About 2 kg of instruments ride in a monitor's head on this part, which is clamped between barrel and nozzle. From the nozzle's axis (x right, y up, mm): the barrel centres it on a 49 step, with four M6 screws on a 66 circle, on the axes. Two camera housings sit at (±73, 40), with M4 threads 20 above and below; behind each stand a 15 mm hexagon socket and, 15 to either side, M4 screw heads. A flame sensor's M16 neck is at (73, −58), and an actuator at (−40, −57) has M3 threads 8 above and below. Faceplate posts take M4 at (±52, ±83). A 42 mm motor passes at (−78, −48), and an 11 mm plug at (−118, −4). The actuator's lead must come out with its own 11 mm plug on. Plastic covers, to be grooved for its edge, leave about 296 × 226 with cut corners. Spray reaches it; 20 a year.

Everything mounts square to one plane, so a flat plate does it: 3 mm 5052, laser-cut with all its holes in one run, which keeps the instruments' places true to each other without a jig. Clear anodising protects it from spray.

The outline is an octagon of 292 × 222 mm with 48 mm corners, which fills the covers' room and lets them grip its edge. The centre hole is 49.3 mm. Behind each camera a slot of 44 × 19 mm clears the socket and both screw heads. The motor gets a 46 mm hole, and the loose plug a 14 mm one that can take a grommet.

A hole for the actuator's plug would leave hardly any metal beside the actuator's two screws. So the plug goes through a 56 × 44 mm window below the nozzle, and its lead then slides along a 6 mm slot to the actuator's middle. There are two more windows, above and to the right.

The part in FreeCAD (millimetres):

```python
"""Bulkhead."""

import math
import FreeCAD as App
import Part
from FreeCAD import Vector

CLEAR = {3: 3.4, 4: 4.5, 5: 5.5, 6: 6.6, 8: 9}  # clearance holes, ISO 273
PLATE_PILOT, PLATE_PLAY = 49, 0.3  # the barrel's step and the hole's play on it; a hole of this size passes the O-ring on the barrel's end untouched
SHEET = 3
WORM_CENTRES = 48
WORM_Z = -38
GEARMOTOR_D = 42
SWIVEL_LEFT = -40
TIE_PCD = 66
BULKHEAD = (292, 222, 48)
BULKHEAD_WINDOWS, GROMMET_AT, GROMMET_HOLE = [(0, 76, 76, 44), (14, -76, 56, 44), (104, -14, 56, 28)], (-118, -4), 14  # the gas sensor's plug passes the grommet's hole
LEAD_SLOT, FLAME_THREAD = (40, 6, -20), (16, 1.5)  # the actuator's plug passes the lower window, and its lead slides along this slot (length, width, angle); the flame sensor's passes hole and nut
FACE_POSTS = [(x, y) for x in (-52, 52) for y in (-83, 83)]
TV_AT = (-73, 40)
IR_AT = (73, 40)
FLAME_AT = (73, -58)
EAR_R = 70
EAR_ANGLE = 235
EAR_AT = (EAR_R * math.cos(math.radians(EAR_ANGLE)), EAR_R * math.sin(math.radians(EAR_ANGLE)))
ACTUATOR_HOLES = [(0, -8), (0, 8)]
POD_HOLES = [(0, -20), (0, 20)]
POD_SLOT = (44, 19)


def octagon(z, width, height, corner):
    w, h, c = width / 2, height / 2, corner
    points = [(w, h - c), (w - c, h), (c - w, h), (-w, h - c), (-w, c - h), (c - w, -h), (w - c, -h), (w, c - h)]
    return Part.Face(Part.makePolygon([Vector(x, y, z) for x, y in points + points[:1]]))


def ring_of(diameter, count=4, start=45, span=360):
    return [(diameter / 2 * math.cos(a), diameter / 2 * math.sin(a)) for a in (math.radians(start + k * span / count) for k in range(count))]


def window(x, y, width, height, radius):
    box = Part.makeBox(width, height, SHEET, Vector(x - width / 2, y - height / 2, 0))
    return box.makeFillet(radius, [e for e in box.Edges if e.BoundBox.ZLength > SHEET / 2])


def slot(centres, width):
    """A slot about the origin, along x, with its ends' centres this far apart."""
    a, r = centres / 2, width / 2
    wire = Part.Wire([
        Part.LineSegment(Vector(-a, -r, 0), Vector(a, -r, 0)).toShape(),
        Part.Arc(Vector(a, -r, 0), Vector(a + r, 0, 0), Vector(a, r, 0)).toShape(),
        Part.LineSegment(Vector(a, r, 0), Vector(-a, r, 0)).toShape(),
        Part.Arc(Vector(-a, r, 0), Vector(-a - r, 0, 0), Vector(-a, -r, 0)).toShape(),
    ])
    return Part.Face(wire).extrude(Vector(0, 0, SHEET))


plate = octagon(0, *BULKHEAD).extrude(Vector(0, 0, SHEET))

for x, y, width, height in BULKHEAD_WINDOWS:
    plate = plate.cut(window(x, y, width, height, 8))
for x, y in (TV_AT, IR_AT):
    plate = plate.cut(slot(POD_SLOT[0] - POD_SLOT[1], POD_SLOT[1]).translated(Vector(x, y, 0)))
lead = slot(*LEAD_SLOT[:2])
lead.translate(Vector(LEAD_SLOT[0] / 2, 0, 0))
lead.rotate(Vector(0, 0, 0), Vector(0, 0, 1), LEAD_SLOT[2])
lead.translate(Vector(EAR_AT[0], EAR_AT[1], 0))
plate = plate.cut(lead)

for places, d in (([(0, 0)], PLATE_PILOT + PLATE_PLAY), (ring_of(TIE_PCD, start=0), CLEAR[6]), ([GROMMET_AT], GROMMET_HOLE), ([(a + x, b + y) for a, b in (TV_AT, IR_AT) for x, y in POD_HOLES], CLEAR[4]),
                  ([FLAME_AT], FLAME_THREAD[0] + 0.5), ([(SWIVEL_LEFT + WORM_Z, -WORM_CENTRES)], GEARMOTOR_D + 4), (FACE_POSTS, CLEAR[4]), ([(EAR_AT[0] + x, EAR_AT[1] + y) for x, y in ACTUATOR_HOLES], CLEAR[3])):
    for x, y in places:
        plate = plate.cut(Part.makeCylinder(d / 2, SHEET + 2, Vector(x, y, -1)))

result = plate.removeSplitter()
Part.show(result)
```
